Design a catch that keeps a sausage stuffer's cylinder upright. One each side, so 6,000 a year, and ideally one piece for both.

The cylinder, 140 mm across, pivots on two pegs at its foot and swings back for filling. Datum is the axis of the upper peg, 272 mm above the pivot, with the cylinder upright. This peg is 16 mm across and 10 mm long and stands inward from the frame's face, 83 mm from the cylinder's axis. The catch sits on the cylinder. It must run onto the peg from behind as the cylinder swings forward, and stop it upright.

The cylinder can rise a few millimetres on its pivots. Empty it weighs about 3 kg and should need a pull of 10 to 20 N at the rim, 297 mm above the pivot, to come free; full, it should need more. No springs or loose parts: it is washed every day.

The cylinder's own weight can do the latching, which also makes a full one harder to free. The slot opens to the front and is 20 mm high at the mouth. It narrows to a rounded throat about 17 mm high, then widens again along an 18-degree ramp. The bracket's centre is welded 2 mm below the peg's axis, so the cylinder has to ride up a little over 1 mm to pass the throat, then drops behind it.

With 30 N of weight and some friction, the ramp takes 30 × tan(18° + 8.5°) = 15 N at the peg, or about 14 N at the rim. The slot's closed end meets the peg and stops the swing.

The piece is a channel of 3 mm 304 stainless, 36 × 36 mm and 13.6 mm deep, blanked, bent and welded on by its legs. Its slot is the same above and below the middle, so turned over it fits the other side.

The model, in CadQuery:

```python
"""Upper bracket.

The origin is the middle of its outer face, 2 mm below the upper peg's axis and 82 mm from the cylinder's.
X points outward to the frame, -Y to the front and Z up.
"""

from math import radians, tan
import cadquery as cq

BRACKET_W = 36
BRACKET_H = 36
BRACKET_T = 3
BRACKET_LEG = 13.6
BRACKET_R = 1.5
PEG_D = 16
CATCH_SLOT = 20
THROAT = 17
THROAT_Y = 6.5
RAMP = radians(18)
CATCH_EDGE = [(2 * BRACKET_T - BRACKET_W / 2, CATCH_SLOT / 2, BRACKET_R), (-THROAT_Y, THROAT / 2, 4),
              (PEG_D / 2, THROAT / 2 + (THROAT_Y + PEG_D / 2) * tan(RAMP), PEG_D / 2)]


def bracket(slot):
    """A channel whose legs are welded to the cylinder; slot is the solid of its way for the peg."""
    inside = (
        cq.Workplane("XY", origin=(-BRACKET_LEG, 0, 0))
        .box(BRACKET_LEG - BRACKET_T, BRACKET_W - 2 * BRACKET_T, BRACKET_H, centered=(False, True, True))
        .edges("|Z and >X").fillet(BRACKET_T)
    )
    return (
        cq.Workplane("XY", origin=(-BRACKET_LEG, 0, 0))
        .box(BRACKET_LEG, BRACKET_W, BRACKET_H, centered=(False, True, True))
        .edges("|Z and >X").fillet(2 * BRACKET_T)
        .cut(inside)
        .edges("|Y and <X").fillet(BRACKET_R)
        .cut(slot)
    )


corners = CATCH_EDGE + [(y, -z, r) for y, z, r in CATCH_EDGE[::-1]]
slot = (
    cq.Workplane("YZ")
    .polyline([(-BRACKET_W, CATCH_SLOT / 2), *[c[:2] for c in corners], (-BRACKET_W, -CATCH_SLOT / 2)])
    .close()
    .extrude(-BRACKET_LEG)
)
for y, z, r in corners:
    slot = slot.edges("|X").edges(cq.selectors.NearestToPointSelector((-BRACKET_LEG / 2, y, z))).fillet(r)

result = bracket(slot)
```
